While this toy spins on the spot, one wheel must be kept from rolling back. A fixed pawl does it, acting on a toothed PA6 ring that turns with the wheel.

Datum: the top of the mounting posts (z = 0), with y = 0 straight below the ring's centre, which is at z = 12.7. The ring has 12 outer saw teeth between radii 10.5 and 11.3. Their holding faces stand at 60 degrees to the tangent. At the bottom of the ring these faces look toward the posts, and the teeth there move away from the posts when the toy runs ahead. The teeth extend from 2.3 mm on one side of your centre line to 3.7 mm on the other.

The posts are at y = -20.5, with a pilot for a 2.2 mm screw, and at y = -26, with a locating peg 1.8 across and 2 high.

Hold at least 10 mN m, but give way below 50, so that a child can force the wheel back without damage. When the toy runs ahead, about 790 teeth pass each minute. 120,000 a year.

Holding and giving way both come from one spring rate, so I size the leaf first: acetal, 4 mm wide, 1.2 thick and 17 long from foot to tip. That gives 3 x 2,800 x 0.576/17³ = 1 N/mm.

Its top lies 0.1 mm inside the teeth's root circle, so it always presses. A passing tooth pushes it down by 0.9 mm. The root then sees 1.5 x 2,800 x 1.2 x 0.9/17² = 16 MPa, low enough for constant clicking.

Forced back, the sloping tooth face must push the leaf down against 0.9 N. Depending on friction, that takes 1.5 to 2.6 N at 11 mm, or some 17 to 29 mN m, inside the asked range. It needs testing.

The foot is 2.3 mm thick and 5.4 wide, so the bending stays in the leaf. One screw holds it, and the peg's hole keeps it straight. Leaf and foot share a flat top, and come from a simple injection mould.

The part in CadQuery (millimetres):

```python
"""Leaf pawl. Holds the right wheel while the toy spins, and gives way when that wheel is forced back. Its foot lies on z = 0, and its tip ends under the axle at y = 0."""

import cadquery as cq

SMALL = 2.2  # tapping screws
CLEAR = {SMALL: 2.5}
AXLE_Z = 35
RATCHET_OUT = (10.5, 11.3)
LEAF_Z = 22.3
LEAF_W = 4
LEAF_T = 1.2
LEAF_ROOT = -17
LEAF_SCREW, LEAF_PEG = -20.5, -26
LEAF_TOP = AXLE_Z - RATCHET_OUT[0] + 0.1 - LEAF_Z  # the leaf presses 0.25 into the back of a tooth
UP = (True, False, False)

foot = (
    cq.Workplane("XY", origin=(0, LEAF_PEG - 2.4, 0))
    .box(LEAF_W + 1.4, LEAF_ROOT - LEAF_PEG + 2.4, LEAF_TOP, centered=UP)
    .edges("|Z")
    .fillet(1)
)
blade = cq.Workplane("XY", origin=(0, LEAF_ROOT - 1, LEAF_TOP - LEAF_T)).box(
    LEAF_W, 1 - LEAF_ROOT, LEAF_T, centered=UP
)
screw_hole = cq.Workplane("XY").center(0, LEAF_SCREW).circle(CLEAR[SMALL] / 2).extrude(LEAF_TOP)
peg_hole = cq.Workplane("XY").center(0, LEAF_PEG).circle(1.9 / 2).extrude(LEAF_TOP)

leaf = foot.union(blade).cut(screw_hole).cut(peg_hole)

result = leaf
```
